An attendant runs behind a 30 kg robot and must be able to steady it, catch it and lift it by one hand. Design what the hand holds.

Fixed points, in mm from the robot's back panel:
- Two M6 screws come out of the panel square to it, one 138 above the other, on the centre line.
- A padded vest covers the panel. Its surface lies about 105 out at the upper screw and 80 at the lower. Your piece may pass it only by two round holes, in line with the screws.
- The hand needs an upright grip, 70 long, about 215 out, for a foam sleeve of 16 mm bore.

The whole robot, 294 N, may hang from the grip. Nothing may catch a sleeve or cut a hand. It is used outdoors. We need 100 a year.

Two fixing points and a round grip suit one bent tube. The sleeve's bore sets it at 16 mm; the wall is 2 mm. Both ends leave the panel square and stay straight through the vest, so the holes can be close. Threaded inserts in the ends take the M6 screws.

Outside the vest the tube slopes down to an upright straight of 72 mm for the sleeve, then turns back under it and up to the lower screw. The loop is closed, so no free end can catch.

With hinged ends, and all the weight on the upper leg, the first bend sees 294 × 0.120 = 35 N m. The tube's section modulus is 275 mm³, which gives 128 MPa, about half the yield of 6061-T6.

All bends lie in one plane and share a radius of 36 mm, so one tool makes them. The tube is bent in the T4 state, since aged 6061 may crack, then aged to T6 and powder coated.

The model, in CadQuery:

```python
"""Handle. The back panel's outer face lies at x = 85, and the two screws at z = 530 and 392; x points away from the panel and z up."""

import cadquery as cq

FRAME_X = 85
HANDLE_D, HANDLE_WALL, HANDLE_BEND = 16, 2, 36
HANDLE = [(FRAME_X, 530), (205, 530), (300, 455), (300, 275), (190, 392), (FRAME_X, 392)]

path = cq.Wire.makePolygon([cq.Vector(x, 0, z) for x, z in HANDLE]).fillet(HANDLE_BEND)

handle = (
    cq.Workplane("YZ", origin=(FRAME_X, 0, HANDLE[0][1]))
    .circle(HANDLE_D / 2)
    .circle(HANDLE_D / 2 - HANDLE_WALL)
    .sweep(path)
)

result = handle
```
